When a pipe crawler dies in the line, it is dragged out by its tail. This part is where the line takes hold.

- The line ends in a shackle with a 6 mm pin.
- Pull: 900 N, up to 20° off the part's axis.
- It stands on a flat aluminium end wall, 4 mm thick, with a 6.4 mm hole. Water must not pass: a bonded seal, 6.7 mm inside, 11 mm outside and 1 mm thick, lies on the wall.
- Behind the wall there is room for a locking M6 nut 7 mm high.
- The nearest neighbour, a camera's flange, begins 16 mm from the hole's centre.
- Wet pipes with grit.
- Ten are needed a year, and the shop buys no forging dies.

A slanted pull bends the stem, and that decides the material. At 20° the side force is 308 N, 11.5 mm above the foot of a 6 mm stem. With the direct pull that gives about 200 MPa, if the line swings square to the pin. If it swings along the pin, the pin tilts and bears on one edge of the ring, 2 mm off the axis. The foot of the flats, 4 mm thick, then takes 5.2 N m on a section modulus of 13.7 mm³, which with the direct pull makes about 420 MPa. That is beyond plain aluminium, which yields at about 275 MPa, but well within 42CrMo4, quenched and tempered, which yields at 900 MPa. This steel rusts, so the finished eye is nickel-plated.

I turn the blank from bar: an M6 shank, a 12 mm collar, the stem and a 14 mm knob. Two flats make the knob a ring 4 mm thick, and a 7.5 mm hole takes the shackle's pin with room to swivel. The ring has 3.25 mm on each side of the hole, a little less at its faces: 25 mm² in all, or 36 MPa.

The collar covers the 11 mm seal and presses it on the wall. One millimetre below the collar begins a neck of 4.6 mm, 2 mm long, which lets the thread run out; it is the smallest section in plain pull, at 54 MPa. The shank is 13 mm long: seal, wall and nut take 12 mm, and a millimetre shows beyond the nut.

The first millimetre under the collar stays 6 mm thick, without thread, and centres the seal within 0.35 mm. A neck right under the collar would lie inside the seal and leave it 1.05 mm of play to each side, enough for its lip to slip over the 6.4 mm hole and leak. The nut begins 5 mm below the collar and loses no thread.

The model, in build123d:

```python
"""Tow eye. z = 0 is the collar's underside, which lies on the seal, 1 mm above the wall; +z points away from the wall."""

import math
from build123d import *

TOW_RING_D, TOW_HOLE, TOW_W, TOW_Z, TOW_FLATS, TOW_THREAD, TOW_SHANK, TOW_COLLAR = 14, 7.5, 4, 14.5, 7, 6, 13, (12, 2)
# The first millimetre under the collar is plain and centres the seal; the neck lies below it
TOW_BLANK = [(0, -TOW_SHANK), (TOW_THREAD, -TOW_SHANK, 0.7), (TOW_THREAD, -3), (4.6, -3), (4.6, -1), (TOW_THREAD, -1), (TOW_THREAD, 0), (TOW_COLLAR[0], 0), TOW_COLLAR, (TOW_THREAD, TOW_COLLAR[1] + 1),
             (TOW_THREAD, TOW_Z - 6.4), (TOW_RING_D, TOW_Z - 2.4), (TOW_RING_D, TOW_Z + TOW_RING_D / 2, -6.5), (0, TOW_Z + TOW_RING_D / 2)]
UP, DOWN = (Align.CENTER, Align.CENTER, Align.MIN), (Align.CENTER, Align.CENTER, Align.MAX)


def section(profile):
    """The half section of a turned profile, in the XZ plane."""
    points, ends, edges = [Vector(d / 2, 0, z) for d, z, *_ in profile], [], []
    for k, (_, _, *edge) in enumerate(profile):
        corner, size = points[k], edge[0] if edge else 0
        back, ahead = (points[k - 1] - corner).normalized(), (points[(k + 1) % len(points)] - corner).normalized()
        half = math.radians(back.get_angle(ahead)) / 2
        run = size if size >= 0 else -size / math.tan(half)
        ends.append((corner + back * run, corner + ahead * run))
        if size > 0:
            edges.append(Edge.make_line(*ends[k]))
        elif size < 0:
            edges.append(Edge.make_three_point_arc(ends[k][0], corner + (back + ahead).normalized() * (size - size / math.sin(half)), ends[k][1]))
    edges += [Edge.make_line(ends[k - 1][1], ends[k][0]) for k in range(len(ends))]
    return Face(Wire(edges))


def turn(profile):
    revolve(section(profile), Axis.Z)


def radial(angle, r, z):
    """A place on a round, with its z pointing outward."""
    return Rot(0, 0, angle) * Pos(r, 0, z) * Rot(0, 90, 0)


def drilled(d, depth, lead_in=0):
    Cylinder(d / 2, depth, align=DOWN, mode=Mode.SUBTRACT)
    if lead_in:
        Cone(d / 2, d / 2 + lead_in, lead_in, align=DOWN, mode=Mode.SUBTRACT)


with BuildPart() as eye:
    turn(TOW_BLANK)
    with Locations(*[(0, side * (TOW_W / 2 + 5), TOW_FLATS) for side in (-1, 1)]):
        Box(20, 10, 20, align=UP, mode=Mode.SUBTRACT)
    with Locations(radial(90, 5, TOW_Z)):
        drilled(TOW_HOLE, 10)

result = eye.part
```
